The electronics of our survey drone need a floor behind the wing spar. Positions are x from the nose and y from the centreline; its underside lies at z 184.

It rests on three ledges to which it can be bonded: x 527 to 540 and x 658 to 682, both 46 mm to each side, and x 812 to 828, 32 mm to each side. On the first one stands a wall, as far back as x 529 and up to z 222; the floor must stay behind it. Leads pass outside the floor at y 51 and beyond.

It carries:
- a power board, 156 x 88 mm, centred at x 616, on four broaching standoffs for 4.2 mm holes, 146 x 78 mm apart;
- an autopilot, 90 x 46 mm, at x 750, on four 12 mm foam pads, 70 x 30 mm apart;
- a radio, a receiver and a regulator standing beside the autopilot, out to y ±42.

Together they weigh about 0.3 kg; allow 4 g. A hand also pushes the battery's socket down on the board's plug at x 559, with perhaps 50 N. Cooling air flows below. Make 60 a year.

The hand on the battery plug is the hardest load, since 4 g on the electronics is only about 12 N. The plug sits 16 mm behind the front standoffs, so these take about nine tenths of the 50 N. They stand at x 543, just 3 mm behind the front ledge, and hardly bend the plate. The rear pair stands 7 mm behind the middle ledge.

A flat 2 mm plate of phenolic laminate therefore does the job, cut by laser. It insulates, which helps under a board at battery voltage. The four standoff holes are drilled afterwards, because a knurled shank needs a true 4.2 mm hole.

The outline is 92 mm wide, as the front ledges are, and tapers behind x 770 to the 64 mm of the last one. This also leaves the leads their way past.

Two windows, 96 x 60 mm under the board and 48 x 36 mm under the autopilot, save about 20 g and let air reach the board's underside. The second lies between the foam pads.

The model, in OpenSCAD:

```openscad
// Avionics deck. x and y are the drone's; z starts at the deck's underside, which lies at z 184 in the drone.

$fn = 96;

eps = 0.01;
SIDES = [-1, 1];  // left, right
SHEET = 2;
DECK = [[530, 46], [770, 46], [828, 32]];
DECK_R = 3;  // nose and tail corners; the shoulders at x 770 stay sharp
BOARD_X = 616;
BOARD_HOLES = [146, 78];
STANDOFF_D = 4.2;
PILOT_X = 750;

function both_sides(half) =
    concat(half, [for (i = [len(half) - 1 : -1 : 0]) [half[i].x, -half[i].y]]);

module outline() {
    hull() {
        offset(r = DECK_R) offset(delta = -DECK_R) polygon(both_sides(DECK));
        polygon(both_sides([DECK[0] + [DECK_R, 0], DECK[1]]));
    }
}

module oblong(u0, u1, v0, v1, radius) {
    translate([u0 + radius, v0 + radius])
        offset(r = radius)
            square([u1 - u0 - 2 * radius, v1 - v0 - 2 * radius]);
}

module corners(size) {
    for (i = SIDES, k = SIDES)
        translate([i * size.x / 2, k * size.y / 2]) children();
}

module windows() {
    oblong(BOARD_X - 60, BOARD_X + 36, -30, 30, 8);
    oblong(PILOT_X - 24, PILOT_X + 24, -18, 18, 6);
}

difference() {
    linear_extrude(SHEET) outline();

    translate([0, 0, -eps]) linear_extrude(SHEET + 2 * eps) {
        translate([BOARD_X, 0]) corners(BOARD_HOLES) circle(d = STANDOFF_D);
        windows();
    }
}
```
